Each leg of a stone router's welded bed needs a closed foot end that takes a levelling foot. The leg is a square tube, 180 mm outside with a 6 mm wall and 12 mm outside corner radius, standing upright. The bought foot has an M20 stud on the leg's axis. It screws in from below and is locked by a thin nut against the underside. The stud's end can stand up to 50 mm above that underside, inside the tube.

Machine and stone weigh 27 kN together. On an uneven floor assume that only four feet carry, so 6.7 kN on one. The floor is wet. The leg is welded shut at its upper end. We need 1200 a year.

The part has to spread a central 6.7 kN out to the tube's walls and hold an M20 thread. A flat plate does both. It is laser-cut from S235, which welds to the leg, then drilled and tapped, and painted with the bed.

The thickness is 15 mm. Taken as a simple strip across the 168 mm opening, the plate bends under 6700 × 168 / 4 = 281 N m. Beside the thread 160 mm of width remains, so the stress is 281,000 / (160 × 15² / 6) = 47 MPa. The same 15 mm gives the stud six turns of thread.

The outline repeats the tube: 180 mm square with 12 mm corners. Nothing sticks out at floor level, and the plate is lined up by its edges. The thread goes right through, because the stud rises into the leg. It also lets the air out while the leg is welded.

CAD program (CadQuery, mm):

```python
"""Leg sole."""

import cadquery as cq

LEG_TUBE = (180, 180, 6)
SOLE_T = 15
SOLE_HOLE = 20


def foot_seat(w):
    return (
        cq.Workplane("XY")
        .box(w, w, SOLE_T, centered=(True, True, False))
        .edges("|Z")
        .fillet(2 * LEG_TUBE[2])
        .faces(">Z")
        .workplane(origin=(0, 0, SOLE_T))
        .hole(SOLE_HOLE)
    )


def make_leg_sole():
    return foot_seat(LEG_TUBE[0])


result = make_leg_sole()
```
